In a motor controller, seven transistors are screwed to a heat sink and soldered to a power board. This part joins sink and board before soldering, and the whole stage later lifts out on it without straining the joints.
- Datum: rear left floor stud, on the floor; x right, y forwards, z up.
- Floor studs, M4: x 0 and 268, y 0 and 161.
- Heat sink, 0.6 kg: stands at x 9 to 45, y -15 to 173; M4 threads in its underside at x 41, y -3 and 161.
- Board: underside z 12. M3 fixings at (54.5, -10), (254.5, -10), (54.5, 176), (254.5, 176), (146.5, 47), (146.5, 120), (203.5, 167), (254.5, 80.5).
- Transistor leads: seven groups, 12.1 mm wide along y, at x 48.5, y 22 to 142 in steps of 20. They are soldered from below.
- Room: x -48 to 280, y -17 to 188.
- The sink reaches about 75 °C. 500 a year.

If the stage flexes when it is lifted, the solder joints take the load, so the tray must be stiff. I use a flat 284 × 198 mm plate of 3 mm 5052 aluminium. In bending it is (70 × 3³)/(210 × 1.5³) = 2.7 times as stiff as 1.5 mm steel, at 8.1 instead of 11.8 kg/m².

The thickness also hides the sink's two screws. Their countersinks are 2.1 mm deep and leave 0.9 mm of straight hole. The heads end inside the plate, so the tray lies flat on the floor.

Seven windows of 16 × 14 mm let a soldering iron reach the leads from below. Bars of 6 mm remain between them.

The plate reaches 8 mm past the studs on either side, which gives the nuts a full seat beside sink and board. The stud holes are 5 mm, so that it drops easily over all four. Eight 4.2 mm holes take press-in standoffs for the board. Four of them, at y -10 and 176, set where the plate ends at front and rear. Makers ask about 6 mm from hole centre to edge for this size, or the edge bulges and the standoff grips less. A plate flush with the board would leave only 5 mm, so it reaches 1 mm past the board at either end (y -16 to 182).

It is laser-cut, then the sink's screw holes are drilled and countersunk.

CAD program (CadQuery, mm):

```python
"""Tray. The brief's datum, the rear left stud on the floor, lies at x 50, y 66, z 1.5 here."""

import cadquery as cq

SHEET = 1.5  # thickness of the floor, on which the tray lies
CLINCH_HOLE = {3: 4.2, 4: 5.4}
CLEAR = {3: 3.4, 4: 4.5}
SUNK_HEAD = {3: 5.6, 4: 7.5}
PLATE, SEAT_DEPTH = 3, 0.6  # in aluminium plate an M4 head's cone lies this deep
SEAT_D = SUNK_HEAD[4] + 2 * SEAT_DEPTH
SINK, SINK_L, SINK_BASE = (95, 51), 188, 8
SINK_SCREW_Y = (12, SINK_L - 12)
DEVICE_Y = [37 + 20 * k for k in range(7)]
LEAD_X = 3
THERMAL_PAD_T = 0.5
POWER_AT, POWER_SIZE = (SINK[0] + THERMAL_PAD_T, SINK[1]), (215, 196)
POWER_HOLES = [(9, 5), (209, 5), (9, 191), (209, 191), (101, 62), (101, 135), (158, 182), (209, 95.5)]
TRAY_X = (42, 326)
TRAY_Y = (SINK[1] - 1, SINK[1] + POWER_SIZE[1] + 1)  # past the board, so that the outer standoffs lie 6 mm from the edges
SOLDER_HOLE = (16, 14)
TRAY_STUDS = [(x, y) for x in (TRAY_X[0] + 8, TRAY_X[1] - 8) for y in (TRAY_Y[0] + 16, TRAY_Y[1] - 21)]
POWER_POSTS = [(POWER_AT[0] + x, POWER_AT[1] + y) for x, y in POWER_HOLES]
SINK_SCREWS = [(SINK[0] - SINK_BASE / 2, SINK[1] + y) for y in SINK_SCREW_Y]


def slab(xs, ys, zs):
    """A flat of sheet between the given faces."""
    centre = tuple(sum(span) / 2 for span in (xs, ys, zs))
    return cq.Workplane("XY", origin=centre).box(*[abs(b - a) for a, b in (xs, ys, zs)])


drilled = True

# for the soldering iron
solder_holes = (
    cq.Workplane("XY", origin=(0, 0, SHEET))
    .pushPoints([(POWER_AT[0] + LEAD_X + 3, POWER_AT[1] + y) for y in DEVICE_Y])
    .rect(*SOLDER_HOLE)
    .extrude(PLATE)
    .edges("|Z")
    .fillet(2)
)

tray = (
    slab(TRAY_X, TRAY_Y, (SHEET, SHEET + PLATE))
    .edges("|Z")
    .fillet(4)
    .cut(solder_holes)
    .faces(">Z")
    .workplane(origin=(0, 0, 0))
    .pushPoints(TRAY_STUDS)
    .hole(5)
    .pushPoints(POWER_POSTS)
    .hole(CLINCH_HOLE[3])
)
if drilled:
    # seen from below, y runs the other way
    tray = (
        tray.faces("<Z")
        .workplane(origin=(0, 0, 0))
        .pushPoints([(x, -y) for x, y in SINK_SCREWS])
        .cskHole(CLEAR[4], SEAT_D, 90)
    )

result = tray
```
